Seven slow pivots in a small forklift kit each need a bearing between a link and a fixed steel post, which makes 21,000 a year. The post's barrel is 5.56 mm in diameter and 4 mm long, both ±0.13 mm. It stands on a sheet face, and a screw with a 7 mm flange is tightened hard against its free end by pupils; the link must still turn. The link is 1.5 mm thick, with a 7.8 mm hole in an 11 mm eye. On six pivots its near face belongs 1.9 mm off the sheet, and on the seventh 0.6 mm. The load is about 1 N, or 20 N if the fork is blocked, indoors and without oil.

The screw clamps on the post, so the bearing only has to be shorter than the shortest post and wider than the thickest. It is 3.8 ± 0.05 mm long against 3.87 mm, and reamed to 5.75 mm against 5.69 mm. On a nominal post that gives 0.2 mm of end play and 0.19 mm in the bore.

Over 5.75 × 3.8 mm, 20 N is under 1 MPa, so a plain bush of brass C360, turned and nickel-plated, is enough, and ball bearings would be wasted.

A 7.7 mm pilot leads into the link's hole, a 7.88 mm knurl grips it, and a 9.5 mm flange stops the press stroke. The pilot ends 0.5 mm proud of the link as a thrust face. On the other side, flange and collar stand 1.8 mm proud. With half the end play added, one bush gives both spacings: 1.9 mm with its collar to the sheet, and 0.6 mm turned round.

CAD program (build123d, mm):

```python
"""Pivot bush. Collar on z = 0, then flange, knurled seat of the eye and pilot."""

from build123d import *

T = 1.5  # all sheet
POST_L = 4
KNURL_GRIP = 0.08  # the straight knurls of posts and bushes cut into the sheet, and are drawn as this plain interference
EYE_BORE = 7.8
BUSH_BORE = 5.75  # reamed; plated and pressed in, it still turns on the thickest post that is sold
BUSH_PLAY = 0.2  # end play between sheet and screw: the bush stays free on the shortest post that is sold
BUSH_FLANGE_D, BUSH_FLANGE = 9.5, 1
BUSH_PILOT_D, BUSH_PILOT = EYE_BORE - 0.1, 0.5  # leads the bush into the eye, and stands proud of it as a thrust face
BUSH_COLLAR_D, BUSH_LEAD_IN = 7.4, 0.2
BUSH_L = POST_L - BUSH_PLAY
BUSH_COLLAR = BUSH_L - BUSH_FLANGE - T - BUSH_PILOT
UP = (Align.CENTER, Align.CENTER, Align.MIN)
DOWN = (Align.CENTER, Align.CENTER, Align.MAX)

with BuildPart() as bush:
    Cylinder(BUSH_COLLAR_D / 2, BUSH_COLLAR, align=UP)
    with Locations((0, 0, BUSH_COLLAR)):
        Cylinder(BUSH_FLANGE_D / 2, BUSH_FLANGE, align=UP)
    with Locations((0, 0, BUSH_COLLAR + BUSH_FLANGE)):
        Cylinder((EYE_BORE + KNURL_GRIP) / 2, T, align=UP)
    with Locations((0, 0, BUSH_L)):
        Cylinder(BUSH_PILOT_D / 2, BUSH_PILOT, align=DOWN)
        Hole(BUSH_BORE / 2)
    chamfer(bush.edges().filter_by(GeomType.CIRCLE).sort_by(SortBy.RADIUS)[:2], BUSH_LEAD_IN)
    chamfer(bush.faces().sort_by(Axis.Z)[-1].outer_wire().edges(), BUSH_LEAD_IN / 2)

result = bush.part
```
